A model launcher's rail is propped by a strut that looks like an extending screw jack. Its length fixes the rail's angle, so both pivots must seat positively before they are fixed.

Measured from the foot pin's axis, x toward the head, z square to it on the upper side:

- **Foot:** drops from above over a 0.8 mm pin between cheeks 2.7 mm apart. A 0.7 mm thick tube end, 1.6 mm high and rounded, holds the pin's middle. The tube runs off 43.5° below the x axis.
- **Head:** pivot at x 32.1, z 0.6, in a clevis 1.8 mm wide with side seats 1.6 mm wide and 0.9 mm deep. The seats open straight down, and the clevis is lowered over the head.
- **Handwheel:** 1.4 mm shaft along y at x 28.1, z 0.6, entering 2.9 mm from the left as seen from foot to head. Over its last 1.2 mm it has a flat on the lower side, 0.35 mm off its axis.
- **Load:** 0.11 N thrust.
- **Quantity:** 300 a year, for indoor display.

Thrust is negligible: 0.11 N on the 2.0 mm square slider is under 0.03 MPa. The joints decide the shape. It is printed in resin, upright from the foot, so that layers run round the square tube.

The foot is a 2.5 mm block with a 1.0 mm slot open below, so it drops over the pin. A second slot, 0.9 mm wide, straddles the tube end and is opened toward the tube's direction so that the foot can swing. The slot's straight flanks take the thrust.

At the head, a 2.2 mm eye, 1.6 mm thick, carries two 1.4 mm pins. Chamfers on eye and pins guide them into the clevis.

The gear case is 3.7 mm wide. The handwheel's socket is 3.1 mm deep, which leaves 0.2 mm of end room for glue and a 0.6 mm wall behind. A ledge in the socket meets the shaft's flat, so the wheel goes in at one angle.

The model, in build123d:

```python
"""Strut."""

import math
from build123d import *

GAP = 0.1  # glue line on each side of every pin and shaft: 0.2 in all, a push fit for prints
END_ROOM = 0.2  # beyond the tip of the handwheel's shaft, so that it does not bottom before its shoulder seats
LEAD_IN = 0.3  # chamfer on the eye and on every pin, socket and pocket
PEG_D, PEG_L = 1.1, 1.1
WALL = 0.6  # free-standing plates, cheeks and ribs
EDGE_R = 0.2
STUD_D, STUD_H = 0.6, 0.3  # small hexagon heads
HINGE_Z = 20.4  # the rail's hinge
FOOT_PIVOT = (47.3, 6.1)  # the foot pin on the base: x forward from below the rail's hinge, z up from the floor
SILL_Z = 5
FOOT_PIN_D = 0.8
FLAT_T = 0.7
KEEL_PIVOT_X = 1.8
RAIL_H = 3.2
HEAD_PIVOT = (25, -2)  # the head's pivot on the rail: x along the rail from its hinge, z square to it
STRUT_L, STRUT_RISE = 32.1, 0.6  # its axis passes this far above the foot pin
STRUT_W, SLIDER_W, FOOT_BLOCK_L, SLEEVE_X = 2.5, 2, 3.2, 8.4
FOOT_RECESS_D, FOOT_RECESS_Z, FOOT_RECESS_DEPTH = 2, 0.3, 0.2
FOOT_SOLE = STRUT_RISE - STRUT_W / 2
FOOT_SLOT = (2, FLAT_T + 2 * GAP)  # length and width: the foot straddles the lower tube's flat end and swings clear of it
CLAMP_X, CLAMP_L, CLAMP_W, CLAMP_EARS, CLAMP_STUD_PITCH = 14.2, 3.7, 3.1, (3.3, 4.5), (2.6, 3.8)
REST_PROFILE, REST_T, REST_NOTCH, REST_NOTCH_D = [(16, 1.5), (16.8, 3.8), (15.2, 4.5), (12.4, 1.5)], 0.9, (16.05, 4.25), 1.2
CASE_X, CASE_W, CASE_LID_X, CASE_LID_L, CASE_LID_W, CASE_STUD_PITCH, CASE_STUD_H = 28.1, 3.7, 29.3, 1, 3.9, 3.2, 0.2
CASE_R, CASE_SEAM_X, CASE_SEAM_W = 0.7, 29.7, 0.1
CASE_L = 2.6  # leaves a wall on the foot side of the handwheel's socket
EYE_D, EYE_T, EYE_PIN_D, EYE_PIN_L = 2.2, 1.6, 1.4, 0.9
SHAFT_D = 1.4
SHAFT_SEAT = CASE_W - WALL - END_ROOM  # how deep the shaft is glued into the gear case
SHAFT_FLAT, SHAFT_FLAT_L = 0.35, 1.2  # the flat that clocks the handwheel, and whose shoulder stops the shaft: from the axis, and its length


def slope(x, z):
    return math.degrees(math.atan2(z, x))


def corner(a, b, opposite):
    """A triangle's angle between its sides a and b."""
    return math.degrees(math.acos((a * a + b * b - opposite * opposite) / (2 * a * b)))


HINGE = Vector(0, 0, HINGE_Z)
FOOT = Vector(FOOT_PIVOT[0], 0, FOOT_PIVOT[1])
KEEL_PIVOT = Vector(KEEL_PIVOT_X, 0, SILL_Z)
BASE_SIDE, RAIL_SIDE, STRUT_SIDE = (FOOT - HINGE).length, math.hypot(*HEAD_PIVOT), math.hypot(STRUT_L, STRUT_RISE)
BASE_FALL, LOWER_TUBE_RISE = slope(FOOT.X, HINGE.Z - FOOT.Z), slope(FOOT.X - KEEL_PIVOT.X, FOOT.Z - KEEL_PIVOT.Z)
STRUT_ANGLE = corner(BASE_SIDE, STRUT_SIDE, RAIL_SIDE) + BASE_FALL - slope(STRUT_L, STRUT_RISE)
WHEEL_SEAT = Pos(CASE_X, CASE_W / 2, STRUT_RISE) * Rot(-90, 0, 0)  # on the strut
SIDES = (1, -1)
UP = (Align.CENTER, Align.CENTER, Align.MIN)


def side_plane(y):
    """A sketch plane at y with x and z as its axes; its normal points to -y."""
    return Plane.XZ.offset(-y)


def square_to(at, way):
    return Plane(origin=at, z_dir=way)


def hex_head(at, way, d=STUD_D, h=STUD_H):
    with BuildPart() as head:
        with BuildSketch(square_to(at, way)):
            RegularPolygon(d / 2, 6)
        extrude(amount=h)
    return head.part


def peg(at, way, d=PEG_D, length=PEG_L, edge=LEAD_IN):
    with BuildPart() as pin:
        with Locations(square_to(at, way)):
            Cylinder(d / 2, length, align=UP)
        chamfer(pin.faces().sort_by(Axis(at, way))[-1].edges(), edge)
    return pin.part


def socket(at, way, d=PEG_D, depth=PEG_L + GAP):
    """The hole for a peg, with its lead-in and room for glue."""
    r = d / 2 + GAP
    with BuildPart() as hole:
        with Locations(square_to(at, way)):
            Cylinder(r, depth, align=UP)
            Cone(r + LEAD_IN, r, LEAD_IN, align=UP)
    return hole.part


def pocket_mouth(plane, length, width):
    """The lead-in of an oblong pocket that runs along the plane's normal."""
    with BuildPart() as mouth:
        with BuildSketch(plane) as rim:
            Rectangle(length + 2 * LEAD_IN, width + 2 * LEAD_IN)
        extrude(amount=LEAD_IN, taper=45)
        extrude(rim.sketch, amount=-WALL)
    return mouth.part


def open_slot(d, angle, funnel, widen=LEAD_IN):
    """A seat that bears on a pin of diameter d at the origin, and widens toward angle, over the length funnel, to lead the pin in."""
    r, length = d / 2 + GAP, RAIL_H + d
    with BuildSketch() as slot:
        with BuildLine(Rot(0, 0, angle) * Pos(GAP, 0)):
            ThreePointArc((0, r), (-r, 0), (0, -r))
            Polyline((0, -r), (funnel, -r - widen), (length, -r - widen), (length, r + widen), (funnel, r + widen), (0, r))
        make_face()
    return slot.sketch


lengths = (  # start, end, width, corner radius: foot block, slider, sleeve, clamp, gear case, its flange, their seam, lid
    (-FOOT_BLOCK_L / 2, FOOT_BLOCK_L / 2, STRUT_W, EDGE_R),
    (FOOT_BLOCK_L / 2, SLEEVE_X, SLIDER_W, EDGE_R),
    (SLEEVE_X, CASE_X, STRUT_W, EDGE_R),
    (CLAMP_X - CLAMP_L / 2, CLAMP_X + CLAMP_L / 2, CLAMP_W, EDGE_R),
    (CASE_LID_X - CASE_L, CASE_LID_X, CASE_W, CASE_R),
    (CASE_LID_X, CASE_SEAM_X, CASE_LID_W, EDGE_R),
    (CASE_SEAM_X, CASE_SEAM_X + CASE_SEAM_W, CASE_W, EDGE_R),
    (CASE_SEAM_X + CASE_SEAM_W, CASE_LID_X + CASE_LID_L, CASE_LID_W, EDGE_R),
)
with BuildPart() as strut:
    for start, end, width, radius in lengths:
        with BuildSketch(Plane.YZ.offset(start)):
            with Locations((0, STRUT_RISE)):
                RectangleRounded(width, width, radius)
        extrude(amount=end - start)
    with Locations((CLAMP_X, 0, STRUT_RISE)):  # the clamp's ears and bolts
        Box(*CLAMP_EARS, WALL)
        with GridLocations(*CLAMP_STUD_PITCH, 2, 2):
            add(hex_head((0, 0, -WALL / 2 - STUD_H), (0, 0, 1), h=WALL + 2 * STUD_H))
    with BuildSketch(Plane.XZ):  # notched rest
        with Locations((0, STRUT_RISE)):
            Polygon(REST_PROFILE, align=None)
            with Locations(REST_NOTCH):
                Circle(REST_NOTCH_D / 2, mode=Mode.SUBTRACT)
    extrude(amount=REST_T / 2, both=True)
    with Locations(square_to((CASE_LID_X + CASE_LID_L, 0, STRUT_RISE), (1, 0, 0)), square_to((CASE_LID_X, 0, STRUT_RISE), (-1, 0, 0))):  # the lid's bolts and nuts
        with GridLocations(CASE_STUD_PITCH, CASE_STUD_PITCH, 2, 2):
            add(hex_head((0, 0, 0), (0, 0, 1), h=CASE_STUD_H))
    with BuildPart() as eye:  # eye, with a lead-in on both sides, and its pins
        with BuildSketch(Plane.XZ):
            with Locations((STRUT_L, STRUT_RISE)):
                Circle(EYE_D / 2)
                Rectangle(STRUT_L - CASE_LID_X, EYE_D, align=(Align.MAX, Align.CENTER))
        extrude(amount=EYE_T / 2, both=True)
        chamfer(eye.faces().filter_by(Axis.Y).edges(), LEAD_IN)
    add([peg((STRUT_L, s * EYE_T / 2, STRUT_RISE), (0, s, 0), EYE_PIN_D, EYE_PIN_L) for s in SIDES])
    for s in SIDES:  # the foot's recessed sides
        with BuildSketch(side_plane(s * STRUT_W / 2)):
            with Locations((0, FOOT_RECESS_Z)):
                add(open_slot(FOOT_RECESS_D, -90, -FOOT_SOLE, widen=0))
        extrude(amount=s * FOOT_RECESS_DEPTH, mode=Mode.SUBTRACT)
    with BuildSketch(Plane.XZ):  # the foot drops over its pin; the slot's straight flanks take the strut's thrust
        add(open_slot(FOOT_PIN_D, -90, FOOT_BLOCK_L, widen=0))
    extrude(amount=STRUT_W, both=True, mode=Mode.SUBTRACT)
    with BuildSketch(Plane.XZ):  # slot for the end of the base's lower tube
        add([open_slot(FOOT_SLOT[0] - 2 * GAP, angle, FOOT_BLOCK_L, widen=0) for angle in (-90, -STRUT_ANGLE - LOWER_TUBE_RISE)])
    extrude(amount=FOOT_SLOT[1] / 2, both=True, mode=Mode.SUBTRACT)
    for slot in ((FOOT_PIN_D + 2 * GAP, STRUT_W), FOOT_SLOT):
        add(pocket_mouth(Plane.XY.offset(FOOT_SOLE), *slot), mode=Mode.SUBTRACT)
    with BuildPart(mode=Mode.SUBTRACT):  # socket for the handwheel
        with Locations(WHEEL_SEAT):
            add(socket((0, 0, 0), (0, 0, -1), SHAFT_D, SHAFT_SEAT + END_ROOM))
            with Locations((0, SHAFT_FLAT + GAP, SHAFT_FLAT_L - SHAFT_SEAT)):  # the ledge for its flat and shoulder
                Box(CASE_W, CASE_W, CASE_W, align=(Align.CENTER, Align.MIN, Align.MAX), mode=Mode.SUBTRACT)

result = strut.part
```
